- One of a pair, on the two sides of a track beam, that hold up a cross plate called the post. A rod from the hull pushes on the post to stop the track frame pitching.
- Datum: beam top, below the post's centre. The centre is 51.5 mm up.
- Post: 20 mm thick and 52 mm deep, square to a rod that falls 35° toward the front.
- Beam: 80 mm square tube, 3 mm wall.
- The rod's 9.7 kN acts 75 mm inboard of the pair, which is 85 mm apart. The inner gusset therefore takes about 18 kN, forward and down along the rod, and the outer one about 8.6 kN the other way, backward and up.
- Roller axles, 30 mm across, leave the beam's side 84 mm behind and 80 mm ahead of the datum, 55 mm down.
- Mud and spray. 100 a year.

The push comes down at 35°, so the gusset needs a shoulder for the post, not just a weld line. I cut a notch into its top edge: 34 mm of it backs the post's front face and 20 mm supports its lower edge. On the inner gusset the main load then presses post into gusset, and on both the notch sets the angle during welding. On the outer gusset the same load pulls the post out of the notch with 8.6 kN, so the weld alone holds it there: a 3 mm throat along the notch's 54 mm carries that at about 53 MPa.

It is a flat 5 mm S355 plate, laser-cut, with no bends. The base is 125 mm long, which just fits between the roller axles. At the beam's top, 18 kN along the rod gives roughly 55 MPa of bending and 24 MPa of shear.

The beam's wall is only 3 mm, so the plate laps 35 mm down its side and spreads the weld. The lap ends 5 mm above the level of the axles' tops.

CAD program (CadQuery, mm):

```python
"""Post gusset."""

import math
import cadquery as cq

HULL_T = 4
FLOOR_Z = 331
CROSS_BAR, CROSS_BAR_Y, CROSS_BAR_X = 40, -415, 480
BELT_T = 14
LUG_H = 27
ROLLER_D = 134
BEAM = 80
BEAM_DROP = 25
ROD_FALL = 35
ROD_POST = 245
POST_W, POST_T, GUSSET_T, GUSSET_LAP = 52, 20, 5, 35
X = cq.Vector(1, 0, 0)
INSIDE_Z = FLOOR_Z + HULL_T
ROLLER_Z = LUG_H + BELT_T + ROLLER_D / 2
BEAM_TOP = ROLLER_Z - BEAM_DROP + BEAM


def polar(r, angle):
    return r * math.cos(math.radians(angle)), r * math.sin(math.radians(angle))


ROD_EYE = cq.Vector(CROSS_BAR_X + 3 + 10.5, CROSS_BAR_Y, INSIDE_Z + CROSS_BAR / 2)
ROD_WAY = cq.Vector(0, *polar(1, -ROD_FALL))
POST_PLANE = cq.Plane(origin=ROD_EYE + ROD_WAY * ROD_POST, xDir=X, normal=ROD_WAY * -1)


def make_post_gusset():
    """Drawn in the side view, x forward and y up, from the ground below the hull's middle; the brief's datum lies at (-214.3, 163). It laps the beam's wall."""
    seat = [
        POST_PLANE.toWorldCoords((0, v, w)).toTuple()[1:]
        for v, w in (
            (8, -POST_T / 2 - 12),
            (8, -POST_T / 2),
            (-POST_W / 2, -POST_T / 2),
            (-POST_W / 2, POST_T / 2),
        )
    ]
    y, low = POST_PLANE.origin.y, BEAM_TOP - GUSSET_LAP
    return (
        cq.Workplane("XY")
        .polyline([(y - 60, low), (y + 65, low), (y + 65, BEAM_TOP), *seat, (y - 60, BEAM_TOP)])
        .close()
        .extrude(GUSSET_T / 2, both=True)
        .edges("|Z")
        .edges("<Y")
        .fillet(5)
    )


result = make_post_gusset()
```
